- Job: hold the driving computer (2.6 kg) and a modem (0.2 kg) upright across a steel hoop inside a vehicle's sensor tower.
- Datum: centre line and the lower screw row, seen from the front, right positive.
- Hoop legs: round, 25 across, at ±260. Each has M5 threads at heights 0 and 150, in nut heads 12 across that stand 1 proud. The hoop is bent and welded, so expect some scatter.
- Computer: case 240 × 180, M5 screws at -39 and 219, heights 10 and 150.
- Modem: M5 screws at -204 and -96, height 100.
- Both units sit on the front face and are changed from the front; nobody can hold a nut behind.
- Shaken fore and aft at up to 2 g. Dry, filtered air.
- Other equipment ends 92 below the datum row.
- One per vehicle, 150 a year.

The trouble is stiffness: 2.8 kg on a 520 mm span, shaken at 2 g, is 55 N across the sheet. Flat 2 mm aluminium would bow about 17 mm. Folding the long edges back into 25 mm lips makes a channel about 120 times stiffer, and the bow drops to roughly 0.15 mm.

So it is 5052-H32, 2 mm thick, laser cut with two folds. The channel is 200 mm high, which covers the 180 mm computer case. The lips are 487 mm long and stop 4 mm short of each hoop leg, so they reach back between the legs. Only the flat sheet runs on, to 550 mm, and lies on the nut heads.

The four end holes are 6.6 mm for M5 screws, which takes up 0.8 mm of scatter each way. The units' holes are 6.4 mm for self-clinching nuts, so everything comes off from the front. Indoors it can stay bare.

The model, in CadQuery:

```python
"""Tower panel, seen from the front: x to the right from the centre line, y up, z forward from the sheet's back.
The lower screw row, the brief's datum, lies at y = 900."""

import cadquery as cq

SIDES = (1, -1)  # right, left
HOOP_X = 260
HOOP_D = 25
TRAY_T = 2
CLEAR = {3: 3.4, 4: 4.5, 5: 5.5, 6: 6.6, 8: 9, 10: 10.5}  # holes for screws
CLINCH_HOLE = 6.4
EAR = 9
COMPUTER_EARS = (-70, 70)
PANEL_Z, PANEL_LIP = ((668, 808), (880, 1080)), 25  # two channels across the hoop carry the electronics
PANEL_SCREWS = [(s * HOOP_X, z) for s in SIDES for z in (685, 790, 900, 1050)]
PANEL_UNITS = {
    "Driving computer": (240, 180, 60, 90, 980),
    "Modem": (90, 70, 26, -150, 1000),
    "Fuse box": (110, 60, 36, -150, 740),
    "Brake reservoir": (44, 70, 44, 212, 720),
}


def unit_screws(units):
    places = []
    for name, (length, _, _, x, y) in units.items():
        rows = COMPUTER_EARS if name == "Driving computer" else (0,)
        places += [(x + k * (length / 2 + EAR), y + row) for k in SIDES for row in rows]
    return places


def panel(low, high):
    """Its lips are folded back between the hoop's legs, and its ends lie on them."""
    between, half = HOOP_X - HOOP_D / 2 - 4, HOOP_X + 15
    middle = (low + high) / 2
    back = cq.Workplane("XY", origin=(0, middle, TRAY_T - PANEL_LIP))
    inside = (
        back.box(2 * between, high - low - 2 * TRAY_T, PANEL_LIP - TRAY_T, centered=(True, True, False))
        .edges("|X and >Z")
        .fillet(TRAY_T)
    )
    ends = (
        cq.Workplane("XY", origin=(0, middle, 0))
        .rect(2 * half, high - low - 6 * TRAY_T)
        .extrude(TRAY_T)
        .edges("|Z")
        .fillet(6)
    )
    sheet = (
        back.box(2 * between, high - low, PANEL_LIP, centered=(True, True, False))
        .edges("|X and >Z")
        .fillet(2 * TRAY_T)
        .cut(inside)
        .union(ends)
    )
    for d, places in ((CLEAR[6], PANEL_SCREWS), (CLINCH_HOLE, unit_screws(PANEL_UNITS))):
        here = [(x, z) for x, z in places if low < z < high]
        sheet = sheet.cut(cq.Workplane("XY").pushPoints(here).circle(d / 2).extrude(TRAY_T))
    return sheet


result = panel(*PANEL_Z[1])
```
